On a chip conveyor's drive side, a slide carries the head bearing and the whole drive, and moves 15 mm each way to tension the chains. This part guides and clamps its lower end.
- Datum: the shaft's axis at mid travel, and the trough wall's outer face. The wall's lower edge is 58.1 mm below the axis.
- The slide's inner face stands 12 mm off the wall; its lower edge is 95.1 mm below the axis.
- The drive's housing covers the slide down to 65.1 mm below the axis. The two M8 clamp screws must be reached under it: they sit 30 mm to each side, 83.1 mm below, and reach 9.4 mm behind the slide.
- Under the wall, a chute fills the space inside the wall's outer face. A bin's rim stands 113 mm below the axis.
- A post stands 126.3 mm towards the tail; the wall ends 89.7 mm the other way.
- The drive, about 11 kg, taken at its motor's axis 212 mm off the wall, hangs on screws 182 mm higher: 11 × 9.81 × 212/182 = 126 N presses the lower end inwards.
- 300 a year.

The wall ends 25 mm above the place where the clamp screws have to be. So the part is a straight bar with two ears: the bar is welded along the wall's lower edge, and the ears hang free beneath it with the threads.

I cut it in one piece from 12 mm S235 plate by laser, then drill and tap M8. That saves welding on two ears and keeps the face flat for the slide. The 12 mm sets the slide's distance, and the screws end 2.6 mm short of the back, clear of the chute.

The bar is 216 × 20 mm and runs from the post to the wall's end. Each ear is 24 mm wide, 4 mm more than a 16 mm washer on each side, and ends level with the slide, 18 mm above the bin's rim. Its corners have a 5 mm radius.

Half the load on each ear gives 63 × 25/(24 × 12²/6) = 2.7 N/mm² where it leaves the bar.

The part in FreeCAD (millimetres):

```python
"""Drive guide bar. The drive side's lower bar; its two ears bring the clamp screws out under the drive housing.

X runs from the post to the wall's end, Y up and Z away from the wall. The origin is the middle of the bar's end at the post:
126.3 mm towards the tail from the shaft's axis, 48.1 mm below it and 6 mm off the wall's outer face.
LENGTH, HEAD_Y and POST_Y are measured from the trough's tail, LOWER_BAR_Z and DRIVE_CLAMP_Z from its underside.
"""

import FreeCAD as App
import Part
from FreeCAD import Vector

LENGTH = 1220
HEAD_Y = 1130.3  # where new chains are taut
BAR = 12
BAR_HEIGHT = 20
LOWER_BAR_Z = 250
POST_Y = 992
BAR_START = POST_Y + BAR
LOWER_CLAMP = 30
DRIVE_CLAMP_Z = 215
CLAMP_EAR = 24
TAKE_UP_THREAD = 8
EAR_CORNER = 5

drop = LOWER_BAR_Z - DRIVE_CLAMP_Z
bar_length = LENGTH - BAR_START
ear_height = drop + CLAMP_EAR / 2
clamp_xs = [HEAD_Y - BAR_START + side * LOWER_CLAMP for side in (-1, 1)]

bar = Part.makeBox(bar_length, BAR_HEIGHT, BAR, Vector(0, -BAR_HEIGHT / 2, -BAR / 2))
ears = [
    Part.makeBox(CLAMP_EAR, ear_height, BAR, Vector(x - CLAMP_EAR / 2, -ear_height, -BAR / 2))
    for x in clamp_xs
]
part = bar.multiFuse(ears).removeSplitter()

# edges through the plate's thickness, at the ears' corners and roots
corners = [
    e for e in part.Edges
    if e.BoundBox.ZLength > BAR / 2 and BAR < e.CenterOfMass.x < bar_length - BAR
]
part = part.makeFillet(EAR_CORNER, corners)

holes = [
    Part.makeCylinder(TAKE_UP_THREAD / 2, BAR + 2, Vector(x, -drop, -BAR / 2 - 1))
    for x in clamp_xs
]
for hole in holes:
    part = part.cut(hole)

result = part
Part.show(result)
```
